Each wheel of our field vehicle, 170 kg with its payload, hangs on two short beams that stick out from the keel. Pushed forwards or backwards, the wheel tries to swing them sideways. I need a brace in plan view between the inner beam and the keel wall, one at each wheel, 240 a year.

Take the keel wall's outer face as datum. The beam is 20 mm wide and 25 mm high, runs square to the wall, and ends 124 mm out on the inner face of an upright wheel plate. Along the wall, towards the vehicle's middle, 380 mm is free. The keel is a pan folded from 2.5 mm sheet, and the beam's underside lies 1 mm above the underside of the pan's floor. Nothing may hang below the keel.

The worst push is 640 N at the tyre's centre, 234 mm out from the wall, in either direction: a moment of 150 N m. Mud and wet grass reach the place, and everything around it is welded aluminium.

A push of 640 N in either direction calls for a plate that works in its own plane, not for another bar that bends. I use a triangle of 3 mm 5052, laser cut, welded in and powder coated with the frame. It matches the aluminium around it, and no fold is needed.

One edge is 124 mm long and follows the beam over its whole length, from keel to wheel plate. The other lies along the keel wall for 130 mm. Over that edge the push is only 640/(130 × 3) = 1.6 MPa of mean shear, and the moment bends it with 150,000/(3 × 130²/6) = 18 MPa. The plate is welded in with its underside 3 mm above the keel's, beside the pan's floor, which takes the moment's push and pull. Higher up, the thin wall would have to bend.

Both tips are cut blunt, 10 mm wide. A sharp tip would burn away under the torch, and the outer one also gives a short seam to the wheel plate. The piece is flat and has no upper side, so turning it over serves all four corners.

CAD program (CadQuery, mm):

```python
"""Gusset."""

import cadquery as cq

KEEL_X = 126
MOUNT_X = 258
WHEEL_PLATE_T = 8
GUSSET_L = 130
GUSSET_TOE = 10
GUSSET_T = 3
BEAM_L = MOUNT_X - WHEEL_PLATE_T - KEEL_X

# it leads the wheel's push and pull from the inner beam into the pan's floor
gusset = (
    cq.Workplane("XY")
    .polyline([(0, 0), (BEAM_L, 0), (BEAM_L, GUSSET_TOE), (GUSSET_TOE, GUSSET_L), (0, GUSSET_L)])
    .close()
    .extrude(GUSSET_T / 2, both=True)
)

result = gusset
```
